This wall closes the shallow box along each side of a rover, 80 a year. Measure from the hull's side face, the vehicle's mid-length and the box's mid-height.

- Deck above and shelf below are 99 mm apart. The shelf reaches 148 mm out and 689 mm each way, with 94 mm cut off its corners at 45 degrees.
- A light panel, 1,132 x 87 mm, goes on the long side. Its M4 fixings are at ±80, ±277 and ±438 mm, 39.5 mm above and below the middle, and at ±549 mm on the middle line. Lamp leads with 10.8 mm spigots enter at ±480 and ±504 mm.
- A switch plate, 128 x 93 mm, faces out at 45 degrees over each corner, on M4 fixings 94 x 79 mm apart. Its switches need 82 x 38 mm behind it.

The payload bypasses this wall; it takes knocks, rain and hosing.

One folded strip can make the long side, both corners and both ends, which leaves no vertical seams between them to leak. It is 4 mm S355, laser cut with all its holes, bent four times by 45 degrees and welded in, 99 mm high.

The long face stands 146 mm from the hull, just inside the shelf's edge. The bends have a 4 mm inside radius, so about 1,159 mm stays flat for the 1,132 mm light panel. The corner faces keep about 130 mm flat for the 128 mm switch plates.

Each corner has a 90 x 54 mm window, which clears the switches by 4 mm at the sides and 8 mm above and below. All M4 fixings are tapped straight into the sheet: 4 mm gives 5.7 turns of thread, and no nut has to be held inside a closed box. Four 11 mm holes take the lamp leads.

The model, in CadQuery:

```python
"""Box wall. X runs along the vehicle from its mid-length, Z up from the box's mid-height.
Y runs outward from the vehicle's centre plane, so the hull's side face lies at Y = 244."""

import math

import cadquery as cq

PLATE = 5
MEDIUM = 4


def grid(x, y):
    return [(i * x, j * y) for i in (1, -1) for j in (1, -1)]


DECK_TOP = 542
DECK_UNDER = DECK_TOP - PLATE
POST_Y = 241.5
WALL_OUT = POST_Y + PLATE / 2
SHELF_TOP = 438
BOX_X, BOX_Y, BOX_CORNER = 680, 390, 97
BOX_MID = (SHELF_TOP + DECK_UNDER) / 2
CORNER_WINDOW = (90, 54)
SCREW_ROW = 39.5
CORNER_HOLES = grid(47, SCREW_ROW)
LIP_HOLES = [hole for x in (80, 277, 438) for hole in grid(x, SCREW_ROW)]
WEB_HOLES = [(549, 0), (-549, 0)]
LAMP_AT = 302
LED_LEADS = (202, 178)
LED_SPIGOT = 11


def both_ways(*half):
    """The corners of an outline, or of a line, that is symmetric about its y axis."""
    return [*half, *[(-x, y) for x, y in reversed(half)]]


def block(inset, radius):
    """The box's full block, its bent faces set in by inset, with radius at the bends."""
    shift = inset * math.tan(math.radians(45 / 2))
    corners = both_ways(
        (BOX_X - inset, WALL_OUT),
        (BOX_X - inset, BOX_Y - BOX_CORNER - shift),
        (BOX_X - BOX_CORNER - shift, BOX_Y - inset),
    )
    return (
        cq.Workplane("XY")
        .polyline(corners)
        .close()
        .extrude(DECK_UNDER - BOX_MID, both=True)
        .edges("|Z and (not <Y)")
        .fillet(radius)
    )


def corner_face(end, hand, height=0):
    """The slanted face of a side box: z points out of it, x toward the vehicle's end."""
    middle = (end * (BOX_X - BOX_CORNER / 2), hand * (BOX_Y - BOX_CORNER / 2), height)
    return cq.Plane(origin=middle, xDir=(end, -hand, 0), normal=(end, hand, 0))


LED_HOLES = [(end * (LAMP_AT + u), 0) for end in (1, -1) for u in LED_LEADS]

wall = block(0, 2 * MEDIUM).cut(block(MEDIUM, MEDIUM))

front = cq.Workplane("XZ", origin=(0, BOX_Y, 0))
wall = wall.cut(front.pushPoints(LIP_HOLES + WEB_HOLES).circle(4 / 2).extrude(MEDIUM))
wall = wall.cut(front.pushPoints(LED_HOLES).circle(LED_SPIGOT / 2).extrude(MEDIUM))

window = cq.Sketch().rect(*CORNER_WINDOW).vertices().fillet(8)
for end in (1, -1):
    corner = cq.Workplane(corner_face(end, 1))
    wall = wall.cut(corner.placeSketch(window).extrude(-MEDIUM))
    wall = wall.cut(corner.pushPoints(CORNER_HOLES).circle(4 / 2).extrude(-MEDIUM))

result = wall
```
